A servo motor's shaft joins rotor, encoder and load. Heights run from the motor's flange face, positive toward the tip.
- Load end: 8 h6, tip at 25; square-ended key 3 x 3 x 14 flush with the tip, in a P9 keyway 1.8 mm deep; M3 thread, 6 mm deep.
- Front bearing: 8 mm bore, from -6.3 to -0.3, inner ring 11.5 mm outside; pressed on from the tip.
- Rotor core: 9 mm bore, from -29 to -7.4, pressed on from the rear.
- Rear bearing: 6 mm bore, from -40 to -34, inner ring 10.2 mm outside; it takes the thrust.
- Encoder hub: 6 mm bore behind that bearing, held by an M3 screw; the shaft must end before -46.
- Loads: 78 N across at 20, 54 N along, 0.557 N m, up to 6000 rpm.
- 30,000 a year.

The highest bending moment is at the front bearing's centre: 78 N × 23.3 mm = 1.8 N m, or 36 MPa in 8 mm. Plain C45 is ample. It is turned from bar, the keyway is milled, and all seats are ground between the centres in the two ends, so that they run true to each other.

The steps follow assembly. An 11 mm collar, 1.1 mm wide, stops the front bearing on one side and the core on the other. The core's seat is 9.02 mm for a firm press fit, with a taper at its rear to start it. An 8.4 mm neck then forms the shoulder for the rear bearing.

Bearing seats are 0.005 mm over size. A 7.8 mm relief, 1.6 mm long, parts the front seat from the h6 end and leads the bearing on. The last stretch is 5.99 mm, so the hub slides on. The keyway runs out in a round beyond 14 mm, which lets the square-ended key lie flat for its full length.

CAD program (FreeCAD, mm):

```python
"""Shaft."""

import math
import FreeCAD as App
import Part
from FreeCAD import Vector

LEAD_IN = 0.3
TAP_DRILL = {2: 1.6, 3: 2.5}
PITCH = {2: 0.4, 3: 0.5}
FRONT_BEARING = (8, 19, 6, 11.5)  # bore, outside, width, inner ring
REAR_BEARING = (6, 19, 6, 10.2)
FRONT_BEARING_Z = -6.3
REAR_BEARING_Z = -40
SHAFT_D, SHAFT_TIP_Z = 8, 25
KEY_W = 3
KEY_L = 14
KEYWAY_DEPTH = 1.8
KEY_GRIP = 0.02  # the middle of P9
END_THREAD, CENTRE_D = 6, 3.6
SHAFT_REAR_Z = -45.5  # the shaft's rear end
COLLAR_D = 11
CORE_BORE, CORE_GRIP = 9, 0.02
NECK_D = 8.4
SEAT_GRIP = 0.005  # k5
SEAT_RELIEF = (7.8, 1.6)  # across, long: it parts the front bearing's seat from the h6 end, and leads the bearing on
HUB_PLAY = 0.01
CORE_Z = (-7.4, -29)
REAR_SHOULDER_Z = REAR_BEARING_Z + REAR_BEARING[2]


def half_section(points):
    """The section of a round feature, as (radius, z) corners."""
    corners = [Vector(r, 0, z) for r, z in points]
    return Part.Face(Part.makePolygon(corners + corners[:1]))


def blind_section(d, depth, way):
    """A drilled hole from z = 0, with the drill's 140 degree point."""
    return half_section([(0, 0), (d / 2, 0), (d / 2, way * depth), (0, way * (depth + d / 2 * math.tan(math.radians(20))))])


def drill_depth(thread_depth, size):
    return thread_depth + 3 * PITCH[size]


def tapped_hole(size, depth, way):
    drilled = blind_section(TAP_DRILL[size], drill_depth(depth, size), way).revolve(Vector(0, 0, 0), Vector(0, 0, 1), 360)
    thread = Part.makeCylinder(size / 2, depth, Vector(0, 0, 0), Vector(0, 0, way))
    return drilled.fuse(thread).removeSplitter()


FRONT_SEAT_END = FRONT_BEARING_Z + FRONT_BEARING[2]
SHAFT_PROFILE = [
    (SHAFT_D / 2 - LEAD_IN, SHAFT_TIP_Z), (SHAFT_D / 2, SHAFT_TIP_Z - LEAD_IN), (SHAFT_D / 2, FRONT_SEAT_END + SEAT_RELIEF[1]),
    (SEAT_RELIEF[0] / 2, FRONT_SEAT_END + SEAT_RELIEF[1] - LEAD_IN), (SEAT_RELIEF[0] / 2, FRONT_SEAT_END + LEAD_IN),
    ((SHAFT_D + SEAT_GRIP) / 2, FRONT_SEAT_END), ((SHAFT_D + SEAT_GRIP) / 2, FRONT_BEARING_Z), (COLLAR_D / 2, FRONT_BEARING_Z), (COLLAR_D / 2, CORE_Z[0]),
    ((CORE_BORE + CORE_GRIP) / 2, CORE_Z[0]), ((CORE_BORE + CORE_GRIP) / 2, CORE_Z[1] + 1), (NECK_D / 2, CORE_Z[1]), (NECK_D / 2, REAR_SHOULDER_Z),
    ((REAR_BEARING[0] + SEAT_GRIP) / 2, REAR_SHOULDER_Z), ((REAR_BEARING[0] + SEAT_GRIP) / 2, REAR_BEARING_Z + 0.2),
    ((REAR_BEARING[0] - HUB_PLAY) / 2, REAR_BEARING_Z), ((REAR_BEARING[0] - HUB_PLAY) / 2, SHAFT_REAR_Z + LEAD_IN),
    ((REAR_BEARING[0] - HUB_PLAY) / 2 - LEAD_IN, SHAFT_REAR_Z)]
KEYWAY_W, KEYWAY_FLOOR = KEY_W - KEY_GRIP, SHAFT_D / 2 - KEYWAY_DEPTH

shaft = half_section([(0, SHAFT_TIP_Z), *SHAFT_PROFILE, (0, SHAFT_REAR_Z)]).revolve(Vector(0, 0, 0), Vector(0, 0, 1), 360)
for z, way in ((SHAFT_TIP_Z, -1), (SHAFT_REAR_Z, 1)):
    shaft = shaft.cut(tapped_hole(3, END_THREAD, way).translated(Vector(0, 0, z)))
    centre_depth = CENTRE_D / 2 / math.tan(math.radians(30))
    shaft = shaft.cut(Part.makeCone(CENTRE_D / 2, 0, centre_depth, Vector(0, 0, z), Vector(0, 0, way)))

# the keyway is open at the shaft's tip and round at its inner end
keyway_end_z = SHAFT_TIP_Z - KEY_L
left_top = Vector(KEYWAY_FLOOR, -KEYWAY_W / 2, SHAFT_TIP_Z + KEY_L)
left_end = Vector(KEYWAY_FLOOR, -KEYWAY_W / 2, keyway_end_z)
round_end = Vector(KEYWAY_FLOOR, 0, keyway_end_z - KEYWAY_W / 2)
right_end = Vector(KEYWAY_FLOOR, KEYWAY_W / 2, keyway_end_z)
right_top = Vector(KEYWAY_FLOOR, KEYWAY_W / 2, SHAFT_TIP_Z + KEY_L)
keyway = Part.Face(Part.Wire([
    Part.LineSegment(left_top, left_end).toShape(),
    Part.Arc(left_end, round_end, right_end).toShape(),
    Part.LineSegment(right_end, right_top).toShape(),
    Part.LineSegment(right_top, left_top).toShape()]))
shaft = shaft.cut(keyway.extrude(Vector(KEY_W, 0, 0)))

result = shaft.removeSplitter()
Part.show(result)
```
